Inside a robot's wrist, a hollow sleeve of 90 mm outside diameter must be driven by a pinion with 17 teeth of module 1.25, at a centre distance of 65.6 mm. Take the rear face of the sleeve's rear bearing as datum and measure backward. The pinion's teeth lie from 19 to 30 mm, and a retaining clip on the sleeve starts at 30 mm. Another gear, with a bore of 101 mm, turns round the sleeve from 0 to 14 mm, and its screw heads reach 17 mm. The sleeve holds a 5 mm wide key that stands 1.1 mm proud, with 15 mm of straight flank. Peak torque is 71 N m either way, in grease. 400 a year.

Centre distance and module leave only one tooth count: 2 x 65.6 / 1.25 - 17 = 88. The teeth are 12 mm wide, 1 mm more than the pinion's, and start 1 mm behind the passing screw heads.

A thin hub, 95.4 mm outside, runs forward through the other gear's bore with 2.8 mm to spare all round. It reaches the bearing, so clip, gear and bearing ring hold each other along the sleeve without a spacer.

The key presses with 71 / 0.045 = 1.6 kN on 15 x 1.1 mm, or 96 MPa. Quenched and tempered 42CrMo4 bears that, and its teeth can be induction hardened. The keyway is broached right through and leaves 1.4 mm of wall in the hub, and about 7 mm under the teeth. The gear is turned from hollow bar, which saves cutting out a 90 mm core. The bore is ground last.

CAD program (CadQuery, mm):

```python
"""Bend gear. The rear face of the sleeve's rear bearing lies at z = -1, and backward is -z."""

import math
import cadquery as cq

BEND_BEARING, BEND_BEARINGS_AT = (45, 53, 8), (-1, 22)
SPUR_MODULE = 1.25
SPUR_WIDTH = 12
SPUR_BACKLASH = 0.1
FLAT_KEY = (5, 3, 1.9)
PRESSURE = math.radians(20)

teeth, low = 88, -31
bore, hub_end = BEND_BEARING[0], BEND_BEARINGS_AT[0]
hub = bore + 2.7
rim = SPUR_MODULE * (teeth / 2 + 1)
rim_top = low + SPUR_WIDTH
BEND_KEYWAY = (FLAT_KEY[0], bore + 1.3)


def polar(radius, angle):
    return radius * math.cos(angle), radius * math.sin(angle)


def half_tooth(radius, module, teeth, backlash):
    """Half the angle that an involute tooth takes at a radius."""
    pitch = module * teeth / 2
    roll = math.acos(min(pitch * math.cos(PRESSURE) / radius, 1))
    return (math.pi * module / 2 - backlash) / (2 * pitch) + math.tan(PRESSURE) - PRESSURE - math.tan(roll) + roll


def spur_outline(plane, module, teeth, backlash, heights=(-1.25, 1.1)):
    """An involute spur gear, with a tooth on +x. Root and tip lie so many modules above the pitch circle."""
    root, tip = (module * (teeth / 2 + height) for height in heights)
    flank = [(r, half_tooth(r, module, teeth, backlash)) for r in (root, (root + tip) / 2, tip)]
    outline = plane
    for k in range(teeth):
        middle = 2 * math.pi * k / teeth
        rise = [polar(r, middle - half) for r, half in flank]
        fall = [polar(r, middle + half) for r, half in reversed(flank)]
        outline = outline.lineTo(*rise[0]) if k else outline.moveTo(*rise[0])
        outline = outline.threePointArc(*rise[1:]).lineTo(*fall[0]).threePointArc(*fall[1:])
    return outline.close()


# Half section (r, z) with its chamfers
blank = (
    cq.Workplane("XZ")
    .polyline([
        (bore, low + 0.4), (bore + 0.4, low),
        (rim - 0.5, low), (rim, low + 0.5),
        (rim, rim_top - 0.5), (rim - 0.5, rim_top),
        (hub + 0.8, rim_top), (hub, rim_top + 0.8),
        (hub, hub_end),
        (bore + 0.4, hub_end), (bore, hub_end - 0.4),
    ])
    .close()
    .revolve(360, (0, 0), (0, 1))
)

# The hub lies inside the root circle, so the toothed prism may run past both ends
toothed = spur_outline(
    cq.Workplane("XY", origin=(0, 0, low - 1)), SPUR_MODULE, teeth, SPUR_BACKLASH
).extrude(hub_end - low + 2)

keyway = cq.Workplane("XY").box(BEND_KEYWAY[1], BEND_KEYWAY[0], 300, centered=(False, True, True))

result = blank.intersect(toothed).cut(keyway)
```
